On a toy robot's head this frame holds the solar panel and the two electrical terminals, and its front edge forms the brow. Datum is the head's tilt axis. The panel's board, 40 × 38 × 0.8 mm, is centred 16.4 mm ahead with its underside 16.3 mm up; the epoxy block on it is 40 × 36 mm and 3.5 mm high, board included. Foam presses it upward. The head's shell below is 38.6 mm wide and ends 16 mm up. Stems of 4 mm pin frame and shell together from both sides, 13.2 mm ahead and 6.6 mm up. The terminals share an axis 12.2 mm behind and 16 mm up. In each, a 3.8 mm spring pushes 2.4 N outward from a solder tag (2.2 mm hole) 12.3 mm off centre, and a cap with a 4.4 mm stem closes it 21.2 mm off centre. A 0.9 mm pin enters between the coils from behind, sloping down 15° toward its tip. 200,000 a year, used outdoors.

The panel is pushed up from below, so the frame only has to stop it. The window of 40.4 × 36.4 mm lets the epoxy through, and a rebate under it takes the wider board. Lips 1 mm wide on both sides hold it down without glue.

Two skirts, 1.7 mm thick at the top, reach down outside the shell with 0.2 mm to spare. Their 4.3 mm holes let the stems pass and grip in the shell.

Both terminals lie in an 8 mm bar across the rear. Each has a 4.4 mm pocket with a 2 mm stud on its floor, which centres the tag. The bar is open between two rings, so the pin reaches the spring and the tag's tail comes out. A bridge joins the rings and carries the spring's 2.4 N.

One ABS moulding does all this. Four side pins form the ear holes and spring pockets. Under the brow hang a notched rib and four lashes.

The part in CadQuery (millimetres):

```python
"""Head frame. Panel frame with brow, two skirts and the terminal bar."""

import math
import cadquery as cq

HOLE = 4.0  # nominal diameter of the stems that pin frame and shell together
CRUSH = 0.2  # interference of a push fit, on the diameter; it lies on narrow ribs, so a thumb overcomes it
SLIP = 0.1  # from the spring pocket back to the bridge
LEAD = 0.3  # lead-in chamfer
DEEP_DRAFT = 0.6  # degrees, on the skirts and the bar's rings
HEAD_Y, HEAD_SPLIT, HEAD_TOP, BROW_X = 21.2, 16.0, 18.0, 41.7
BROW_RIB_X, BROW_RIB_H, BROW_NOTCH_PITCH, LASH_YS = 38.3, 2.2, 9.0, (3.0, 15.0)
SKIRT = [(BROW_X, HEAD_SPLIT), (BROW_RIB_X + 1, HEAD_SPLIT - BROW_RIB_H), (27.4, 13.0), (26.0, 3.8), (20.0, 3.4), (10.0, 3.2), (5.0, 6.3), (-1.0, 7.1), (-7.9, HEAD_SPLIT)]
SKIRT_T = 1.7
EAR_AT = (13.2, 6.6)
BAR_AT, BAR_D, SPRING_BORE = (-12.2, HEAD_SPLIT), 8.0, 4.4
RING_Y, WINDOW_Y = 7.8, (12.3, 17.0)
PANEL_X = 16.4
PANEL_L = 40.0
PANEL_W = 36.0
PANEL_T = 3.5
PANEL_Z = 16.3
BOARD_W, BOARD_T = 38.0, 0.8  # the panel's board is wider than its epoxy, and lies under the frame's lips
STUD_D, STUD_L = 2.0, 1.2  # centres the tag on the floor of the spring's pocket


def turned(profile):
    """A body of revolution about Z from its (radius, z) corners."""
    return cq.Workplane("XZ").polyline(profile).close().revolve(360, (0, 0, 0), (0, 1, 0))


def bore(d, z0, z1, lead0=LEAD, lead1=LEAD):
    """A hole from z0 up to z1, with a lead-in at either mouth."""
    r = d / 2
    low = [(r + lead0, z0), (r, z0 + lead0)] if lead0 else [(r, z0)]
    high = [(r, z1 - lead1), (r + lead1, z1)] if lead1 else [(r, z1)]
    return turned([(0, z0), *low, *high, (0, z1)])


def pin(d, z0, z1, lead=LEAD):
    """A round pin from its root at z0 to its chamfered tip at z1."""
    return turned([(0, z0), (d / 2, z0), (d / 2, z1 - lead), (d / 2 - lead, z1), (0, z1)])


def along_y(feature, x, z):
    """Turns a feature that is built along Z to lie along +Y through (x, z)."""
    return feature.rotate((0, 0, 0), (1, 0, 0), -90).translate((x, 0, z))


def tapered_slab(y_top, z_top):
    """All that lies between two side faces that lean in downward by the draft."""
    y_low = y_top - (z_top + 5) * math.tan(math.radians(DEEP_DRAFT))
    return (
        cq.Workplane("YZ")
        .polyline([(-y_low, -5), (y_low, -5), (y_top, z_top), (-y_top, z_top)])
        .close()
        .extrude(2 * BROW_X, both=True)
    )


def spring_pocket():
    """The bore for a solder tag, a contact spring and its cap, along Z, with the tag's stud on its floor."""
    return bore(SPRING_BORE, WINDOW_Y[0], HEAD_Y, 0).cut(pin(STUD_D, WINDOW_Y[0], WINDOW_Y[0] + STUD_L))


rear, lean = BAR_AT[0] + BAR_D / 2 - 1.2, HEAD_SPLIT * math.tan(math.radians(DEEP_DRAFT))
inside = HEAD_Y - SKIRT_T

# on each side two rings, and a bridge behind the spring between them
bar = cq.Workplane("XY", origin=(BAR_AT[0], 0, HEAD_SPLIT))
for y0, y1 in ((RING_Y, WINDOW_Y[0]), (WINDOW_Y[1], HEAD_Y)):
    bar = bar.pushPoints([(0, s * (y0 + y1) / 2) for s in (1, -1)]).rect(BAR_D + 2, y1 - y0)
bar = bar.extrude(BAR_D, both=True, taper=DEEP_DRAFT)
bridges = (
    cq.Workplane("XY", origin=(BAR_AT[0] - SPRING_BORE / 2 - SLIP - BAR_D, 0, HEAD_SPLIT - BAR_D))
    .pushPoints([(0, s * sum(WINDOW_Y) / 2) for s in (1, -1)])
    .box(BAR_D, WINDOW_Y[1] - WINDOW_Y[0] + 1, BAR_D, centered=(False, True, False))
)
r, groove = BAR_D / 2, (RING_Y + WINDOW_Y[0]) / 2
half = [(r, groove - 0.4), (r - 0.4, groove), (r, groove + 0.4), (r, HEAD_Y + 1), (0, HEAD_Y + 1)]
bar = bar.union(bridges).intersect(along_y(turned([(x, -y) for x, y in half[::-1]] + half), *BAR_AT))

frame = (
    cq.Workplane("XZ")
    .polyline(SKIRT)
    .close()
    .extrude(HEAD_Y, both=True)
    .intersect(tapered_slab(HEAD_Y, HEAD_SPLIT))
)
frame = frame.cut(
    cq.Workplane("YZ")
    .polyline([(-inside - lean, 0), (inside + lean, 0), (inside, HEAD_SPLIT), (-inside, HEAD_SPLIT)])
    .close()
    .extrude(2 * BROW_X, both=True)
)
frame = frame.union(
    cq.Workplane("XZ")
    .polyline([(rear, HEAD_SPLIT), (BROW_X, HEAD_SPLIT), (BROW_X - 0.1, HEAD_TOP - 0.9), (BROW_X - 4, HEAD_TOP), (rear, HEAD_TOP)])
    .close()
    .extrude(HEAD_Y, both=True)
)

# under the brow: a cross rib with five notches, and four lashes
notches = (
    cq.Workplane("YZ", origin=(BROW_RIB_X, 0, HEAD_SPLIT - 0.4 - BROW_RIB_H / 2))
    .rarray(BROW_NOTCH_PITCH, 1, 5, 1)
    .rect(1.3, BROW_RIB_H)
    .extrude(-1.2)
)
rib = (
    cq.Workplane("YZ", origin=(BROW_RIB_X, 0, HEAD_SPLIT - BROW_RIB_H / 2))
    .rect(2 * inside + 1, BROW_RIB_H)
    .extrude(-1.2)
    .cut(notches)
)
frame = frame.union(rib)
lash = (
    cq.Workplane("XZ")
    .polyline([(BROW_RIB_X - 1.2, HEAD_SPLIT - BROW_RIB_H - 0.6), (BROW_RIB_X + 0.4, HEAD_SPLIT - BROW_RIB_H - 0.6), (BROW_X - 0.6, HEAD_SPLIT), (BROW_RIB_X - 1.2, HEAD_SPLIT)])
    .close()
    .extrude(0.7, both=True)
)
for y in LASH_YS:
    for s in (1, -1):
        frame = frame.union(lash.translate((0, s * y, 0)))

# the bar's flat middle
frame = frame.union(
    cq.Workplane("XZ")
    .polyline([(BAR_AT[0] - 0.8, HEAD_SPLIT), (rear, HEAD_SPLIT), (rear, HEAD_TOP), (BAR_AT[0] - 0.3, HEAD_TOP)])
    .close()
    .extrude(RING_Y + 1, both=True)
)
frame = frame.union(bar)

stud = along_y(pin(STUD_D, RING_Y, WINDOW_Y[0] + STUD_L), *BAR_AT)
pocket = along_y(spring_pocket(), *BAR_AT)
frame = frame.union(stud).union(stud.mirror("XZ"))
frame = frame.cut(pocket).cut(pocket.mirror("XZ"))
frame = frame.cut(along_y(bore(HOLE + CRUSH + 0.1, -HEAD_Y, HEAD_Y, 0, 0), *EAR_AT))

# the panel's window, and the rebate for its board underneath
for width, depth in ((PANEL_W, PANEL_T), (BOARD_W, PANEL_Z + BOARD_T - HEAD_SPLIT)):
    frame = frame.cut(
        cq.Workplane("XY", origin=(PANEL_X, 0, HEAD_SPLIT))
        .box(PANEL_L + 0.4, width + 0.4, depth, centered=(True, True, False))
        .edges("|Z")
        .fillet(1.0)
    )

result = frame
```
